- Closes the inner rings of a bearing pair on a robot's wrist axle. The pair is preloaded as bought, so the rings only have to be clamped firmly together.
- The axle is stainless steel with an M30 x 1 thread, 4.5 mm long, starting 1 mm above the rings.
- Datum: top face of the upper bearing. Its inner ring is 33.8 mm outside; the seal and outer ring beyond that turn with the hand.
- A turning ring stands on the outer ring, 38.5 mm inside and 5 mm tall. It goes in after this part, but is in place when the joint is serviced.
- Tools reach it only from above. Lines pass through the axle's bore.
- The joint swings ±82° all day, so it must not work loose.
- 400 a year.

Only the inner ring may be touched, so the underside has a collar 33.4 mm across and 0.6 mm high. The rest of the nut stays clear of the seal and the turning outer ring.

Outside it is 37 mm, which leaves 0.75 mm to the ring that turns round it. As that ring is just as tall as the nut, slots in the edge couldn't be reached. Four slots, 3 mm wide and 1.5 deep, are milled into the top face for a pin or face spanner.

The height is 5 mm, about four turns of thread, which is enough to clamp rings that bring their own preload. I turn it from 7075: it is strong enough for a fine thread, and it doesn't gall on a stainless axle as a stainless nut could. Thread locker secures it, which takes no height, where a lock washer or second nut would.

The model, in build123d:

```python
"""Wrist nut."""

from functools import cache
from math import hypot
from build123d import *

ARM_BEARING = (30, 42, 7)
NUT_H, NUT_D, NUT_SLOT_W, NUT_SLOT_DEPTH = 5, 37, 3, 1.5
ADD, CUT = Mode.ADD, Mode.SUBTRACT


def outline(*points):
    """A polygon; a third number rounds that corner."""
    area = sum(a[0] * b[1] - b[0] * a[1] for a, b in zip(points, points[1:] + points[:1]))
    with BuildSketch() as sketch:
        Polygon(*[p[:2] for p in (points if area > 0 else points[::-1])], align=None)
        for x, y, radius in (p for p in points if len(p) == 3):
            fillet(sketch.vertices().sort_by_distance((x, y, 0))[0], radius)
    return sketch.sketch


def chamfered(profile):
    """The corners (r, z) of a turned profile; a third number chamfers that corner."""
    out = []
    for before, here, after in zip(profile[-1:] + profile[:-1], profile, profile[1:] + profile[:1]):
        if len(here) == 2:
            out.append(here)
        for other in (before, after) if len(here) == 3 else ():
            share = here[2] / hypot(other[0] - here[0], other[1] - here[1])
            out.append((here[0] + share * (other[0] - here[0]), here[1] + share * (other[1] - here[1])))
    return out


def turned(profile, mode=ADD):
    revolve(Plane.XZ * outline(*chamfered(profile)), Axis.Z, mode=mode)


def ring_nut(size, outside, bore):
    """The profile of a slim bearing nut with a 1 mm pitch; only its collar bears on the inner ring."""
    return [(size / 2 + 0.3, 0), (size / 2 + 1.7, 0), (size / 2 + 1.7, 0.6), (outside / 2, 0.6), (outside / 2, NUT_H, 0.3), (size / 2 + 0.3, NUT_H),
            (bore / 2, NUT_H - 0.3 - (size - bore) / 2), (bore / 2, 0.3 + (size - bore) / 2)]


def slotted_nut():
    turned(ring_nut(ARM_BEARING[0], NUT_D, ARM_BEARING[0]))
    with Locations((0, 0, NUT_H)), PolarLocations(0, 2, 0, 180):
        Box(2 * NUT_D, NUT_SLOT_W, 2 * NUT_SLOT_DEPTH, mode=CUT)


@cache
def make_wrist_nut():
    with BuildPart() as part:
        slotted_nut()
    return part.part


result = make_wrist_nut()
```
